This lid closes a drone's motor pod from below and cools the speed controller inside. Datum: inner face z = 0, up positive; x = y = 0 on the rotor axis, x outboard.

- Pod recess: back x = -45.8 to y = ±19.2, sloping to (-39.4, ±21.8); sides y = ±21.8; front arc R77.5 about (-34, 0); corners R4.3. Pockets 11 mm across surround the middle screws.
- M3 screws from below: (-39.5, ±16), (5.5, ±22.5), (35, ±16.8).
- Gasket 1.5 mm thick, holes 5.4 mm, squeezed to 1.2 mm.
- Twelve transistors, 1.6 W each, tops at z = 1.2; gap pad 16 × 35 × 2 mm centred at (1.65, 0), working at 1.5 mm.
- Lamp board, 0.55 W: back face x = 35, z = 2 to 9.4; pad 16 × 4.4 × 1.5 mm.
- Vent patch, 9 mm, inside at (-38.5, 0).
- Lowest point z = -8.
- Water jets, 45 °C air; 6,000 a year.

About 20 W must leave through this lid, so it is aluminium. Die casting A380 gives plate, fins and rib in one shot at 6,000 a year.

The plate is 1.8 mm thick. Twelve fins, 5.8 mm deep at 5.3 mm pitch, hang below it and end at z = -7.6. They taper by 2° a side for release and have 0.6 mm root radii.

The transistor tops leave only 1.2 mm over the inner face, so a seat 0.3 mm deep is milled to give the pad its 1.5 mm. Milling also makes the seat flat.

A rib 6.4 mm high stands behind the lamp board. Its face leans 5°, with a gap of 0.7 mm at the foot and about 1.26 mm at the top, so closing the lid wedges the 1.5 mm pad tight.

Collars 1.2 mm high round the screws stop the gasket's squeeze. A 3.4 mm hole serves the vent.

CAD program (CadQuery, mm):

```python
"""Cover."""

import math
import cadquery as cq

AXIS_HEIGHT = 18
M3_CLEAR = 3.4
NOSE_X = 46
NOSE_R = 80
BAY_X = -44
BAY_HALF = 20
BAY_FRONT = 41.7
LEDGE_Z = -9.2
LEDGE_W = 1.8
COVER_SCREWS = [(x, s * y) for x, y in ((-39.5, 16), (5.5, 22.5), (35, 16.8)) for s in (1, -1)]
BOSS_R = 4
GASKET_GAP = 1.2
GASKET_HOLE_D = 5.4
COVER_T = 1.8
COVER_Z = LEDGE_Z - GASKET_GAP
FIN_X, FIN_PITCH, FINS, FIN_W, FIN_HALF, FIN_TIP_HALF, FIN_ROOT_R = -33, 5.3, 12, 1.7, 21, 13.5, 0.6
VENT_X = -38.5
PAD_X = 1.65
PAD = (16, 35)
PAD_CORNER = 2
PAD_RECESS = 0.3
PAD_PLAY = 0.5
LAMP_X = 35
LAMP_RIB_T, LAMP_RIB_W, LAMP_RIB_H, LAMP_RIB_GAP, LAMP_RIB_DRAFT = 2.4, 18.4, 6.4, 0.7, 5  # a rib of the cover takes the lamp's heat


def tan(angle):
    return math.tan(math.radians(angle))


def pins(places, d, z0, z1, draft=0.0):
    """Round bodies from z0, where they are d across, to z1."""
    return cq.Workplane("XY", origin=(0, 0, z0)).pushPoints(places).circle(d / 2).extrude(z1 - z0, taper=draft)


def wedge(xs, ys, z0, z1, draft=1.0):
    """A block from z0 to z1 whose sides lean in toward z1."""
    length, width = abs(xs[1] - xs[0]), abs(ys[1] - ys[0])
    lean = 2 * abs(z1 - z0) * tan(draft)
    return (
        cq.Workplane("XY", origin=(sum(xs) / 2, sum(ys) / 2, z0))
        .rect(length, width)
        .workplane(offset=z1 - z0)
        .rect(length - lean, width - lean)
        .loft(ruled=True)
    )


def bay_plan(grow, z):
    """The controller's bay from below."""
    back_x, back_y = BAY_X - grow, BAY_HALF - 2 + grow * 2 / 3
    side_x, side_y = BAY_X + 5 - grow / 5, BAY_HALF + grow
    nose_r = NOSE_R - NOSE_X + BAY_FRONT + grow
    nose_x = NOSE_X - NOSE_R + math.sqrt(nose_r**2 - side_y**2)
    plan = (
        cq.Workplane("XY", origin=(0, 0, z))
        .moveTo(back_x, -back_y)
        .lineTo(side_x, -side_y)
        .lineTo(nose_x, -side_y)
        .threePointArc((NOSE_X - NOSE_R + nose_r, 0), (nose_x, side_y))
        .lineTo(side_x, side_y)
        .lineTo(back_x, back_y)
        .close()
        .val()
    )
    return plan.fillet2D(2.5 + grow, plan.Vertices())


def cooling_fins(tip):
    root_half = FIN_W / 2
    tip_half = root_half + (COVER_T + tip) * tan(2)
    last_x = FIN_X + (FINS - 1) * FIN_PITCH
    margin = (FIN_PITCH + 1) / 2
    outline = [(FIN_X - margin, -COVER_T / 2), (FIN_X - margin, -COVER_T)]
    for k in range(FINS):
        x = FIN_X + k * FIN_PITCH
        outline += [(x - root_half, -COVER_T), (x - tip_half, tip), (x + tip_half, tip), (x + root_half, -COVER_T)]
    outline += [(last_x + margin, -COVER_T), (last_x + margin, -COVER_T / 2)]
    comb = (
        cq.Workplane("XZ")
        .polyline(outline)
        .close()
        .extrude(FIN_HALF + 1, both=True)
        .edges(cq.selectors.BoxSelector((FIN_X - 2, -1, -COVER_T - 0.1), (last_x + 2, 1, -COVER_T + 0.1)))
        .fillet(FIN_ROOT_R)
    )
    sloped_ends = (
        cq.Workplane("YZ")
        .polyline([(-FIN_TIP_HALF, tip), (FIN_TIP_HALF, tip), (FIN_TIP_HALF - tip / tan(30), 0), (-FIN_TIP_HALF + tip / tan(30), 0)])
        .close()
        .extrude(50, both=True)
    )
    return (
        comb.intersect(wedge((BAY_X, NOSE_X), (-FIN_HALF, FIN_HALF), 0, tip - 1, 2))
        .intersect(sloped_ends)
        .cut(pins(COVER_SCREWS[2:4], 2 * BOSS_R + 1, -COVER_T, tip, -3))
    )


def cover_casting():
    """The cover's inner face is z = 0."""
    tip = -AXIS_HEIGHT - COVER_Z
    plate = cq.Solid.makeLoft([bay_plan(LEDGE_W - 0.2, 0), bay_plan(LEDGE_W - 0.3, -COVER_T)], True)
    # a rib stands behind the lamp board
    rib = (
        cq.Workplane("XY")
        .center(LAMP_X - LAMP_RIB_GAP - LAMP_RIB_T / 2, 0)
        .slot2D(LAMP_RIB_W, LAMP_RIB_T, 90)
        .extrude(LAMP_RIB_H, taper=LAMP_RIB_DRAFT)
    )
    return (
        cq.Workplane(obj=plate)
        .union(pins(COVER_SCREWS[2:4], 2 * BOSS_R, 0, -COVER_T, 3))
        .union(cooling_fins(tip))
        .union(pins(COVER_SCREWS, GASKET_HOLE_D - 0.2, 0, GASKET_GAP, 5))  # collars limit the gasket's squeeze
        .union(rib)
        .edges(cq.selectors.BoxSelector((LAMP_X - 4, -LAMP_RIB_W / 2 - 0.5, -0.1), (LAMP_X, LAMP_RIB_W / 2 + 0.5, 0.1)))
        .fillet(FIN_ROOT_R)
    )


def pad_seat():
    return (
        cq.Workplane("XY", origin=(PAD_X, 0, -PAD_RECESS))
        .box(PAD[0] + 2 * PAD_PLAY, PAD[1] + 2 * PAD_PLAY, PAD_RECESS, centered=(True, True, False))
        .edges("|Z")
        .fillet(PAD_CORNER + PAD_PLAY)
    )


result = (
    cover_casting()
    .cut(pins([*COVER_SCREWS, (VENT_X, 0)], M3_CLEAR, -COVER_T, GASKET_GAP))
    .cut(pad_seat())
)
```
